A small diaphragm pump wets the mops of our cleaning robot, and customers will hear it if it touches the chassis directly. We want a soft mount between them.

The pump is a cylinder, 17.0 mm across, standing upright on its motor's end; it weighs 28 g and draws 1 W. It stands in a round ABS collar on the chassis's floor, 19.9 mm inside and 6 mm high. The collar widens by 0.1 mm toward its top. Nothing else holds the pump but its thin hoses, so the mount has to keep it in place through handling and parcel shipping.

Drips of water with detergent are likely. The pump should go in by hand. 200,000 a year, one per robot.

Between pump and collar there are 1.45 mm all round. A ring fills them. Above the lip at its foot it is 16.6 mm inside and 20.4 outside, a wall of 1.9 mm, which draft thins to 1.8 at the top. Pressed in, it is squeezed by 22% just above the lip and 15% at the top, so friction holds the pump without clips or glue, and sideways only rubber carries the vibration. But a plain ring would miss the main need: the pump's end would stand on the chassis's bare floor, with no rubber between. So the lip, 1 mm thick and reaching 2 mm inward, is there for the pump to stand on. The pump sits 1 mm higher for it and is gripped over 5 mm, and the noise that passes through the lip has to be tested.

It is 6 mm high, like the collar. More would stand out without support, and less would waste grip.

EPDM stands water and detergent and keeps its spring under a lasting squeeze. The ring is pressed from a charge of rubber in a simple mould. It must go in lip down; the other way up, the lip would be in the pump's way. The grip in a dropped parcel has to be tested.

The part in FreeCAD (millimetres):

```python
"""Pump sleeve."""

import math

import FreeCAD as App
import Part
from FreeCAD import Vector

DRAFT = 0.6
PUMP_R, PUMP_GRIP = 8.5, 6

taper = PUMP_GRIP * math.tan(math.radians(DRAFT))

# the wall narrows by the draft toward its top, inside and out
sleeve = Part.makeCone(PUMP_R + 1.7, PUMP_R + 1.7 - taper, PUMP_GRIP)
sleeve = sleeve.cut(Part.makeCone(PUMP_R - 0.2, PUMP_R - 0.2 + taper, PUMP_GRIP))

# a lip that keeps the pump's end off the chassis's floor
lip = Part.makeCylinder(PUMP_R, 1).cut(Part.makeCylinder(PUMP_R - 2.2, 1))

result = sleeve.fuse(lip).removeSplitter()
Part.show(result)
```
